Three cable lines enter the base drum of a welding robot through a cast window. They must be held apart there and kept from rubbing on the iron.

Sizes are from the window's centre, looking along the cables:
- The window is 114 mm wide and 29.5 mm high, with 8 mm corners, as cast.
- The lines' centres lie 1.25 mm below the datum: an 18 mm line 40 mm to one side, a 14 mm line 19 mm to the same side, and a 14 mm line in the middle.
- Two of these parts stand against each other in the window, with 10 mm of depth for the pair.
- The drum's wall is 11 mm thick and curved, with an inner radius of 155 mm. In the middle of the window, the joint between the two parts is level with the wall's inner face.
- The lines arrive with their plugs fitted, and these don't pass through a hole of the cable's size.
- There is no room for screws.
- Grease and oil mist may reach the part.
- The lines twist behind it as the robot turns, but must stay still here.

Each robot takes two, so 1,000 a year.

A cast window varies, and there are no screws, so the part has to hold itself by its own spring. I make it from 5 mm nitrile rubber, which stands grease, and 1.5 mm larger than the window all round: 117 × 32.5 mm with 9.5 mm corners.

The three holes have the cables' own diameters, 18, 14 and 14 mm. Once the squeezed rubber sits in the window, it grips the lines. The given positions leave webs of 5 mm between the holes.

Ready-made cables can't be threaded through. The fitter therefore slits the rubber with a knife from the edge to each hole and lays the line in from the side; the window then holds the outer part's slits shut. Because the wall is curved, the iron squeezes the outer part over its middle 88 mm, which takes in all three slits, but the inner part fully only from 39 mm out from the middle. The inner part's slits at the two 14 mm lines may therefore gape a little, and there the outer part does the holding.

The shape is flat and has one thickness, so a steel-rule die cuts outline and holes in one stroke. At 1,000 a year, such a die is cheap enough, and a rubber mould isn't needed.

The model, in OpenSCAD:

```openscad
// Harness comb, where it stands in the robot: X runs along the cables into the drum, and Z up.
// The window's centre lies at Y 0, Z 31.25. This is the outer part, from X -160 to -155; the inner one follows it.

$fn = 96;

eps = 0.01;

DECK = [48, 62];
// the cable window in the drum, and two combs in it
WINDOW = [-57, 57, 16.5, DECK[0] - 2];
WINDOW_RADIUS = 8;
COMB_X = -160;
COMB_T = 5;
COMB_Z = 30;
RUBBER_GRIP = 1.5;  // rubber in a cored window is this much over it all round
WELDING = 14;
// braided sleeves through the robot's first axis: encoder, brake and feeder cores round the gas hose; motor and earth cores
SIGNAL_LOOM = 18;
POWER_LOOM = 14;
COMB_HOLES = [
    [-40, SIGNAL_LOOM],  // signal
    [-19, POWER_LOOM],   // power
    [0, WELDING]         // welding
];

// A rectangle from u0 to u1 and v0 to v1 with rounded corners, grown all round.
module box(u0, u1, v0, v1, radius, by = 0) {
    offset(r = radius + by)
        offset(delta = -radius)
            translate([u0, v0])
                square([u1 - u0, v1 - v0]);
}

module harness_comb() {
    translate([COMB_X, 0, 0])
        rotate([90, 0, 90])
            difference() {
                linear_extrude(height = COMB_T)
                    box(WINDOW[0], WINDOW[1], WINDOW[2], WINDOW[3], WINDOW_RADIUS, RUBBER_GRIP);
                for (hole = COMB_HOLES)
                    translate([hole[0], COMB_Z, -eps])
                        cylinder(d = hole[1], h = COMB_T + 2 * eps);
            }
}

harness_comb();
```
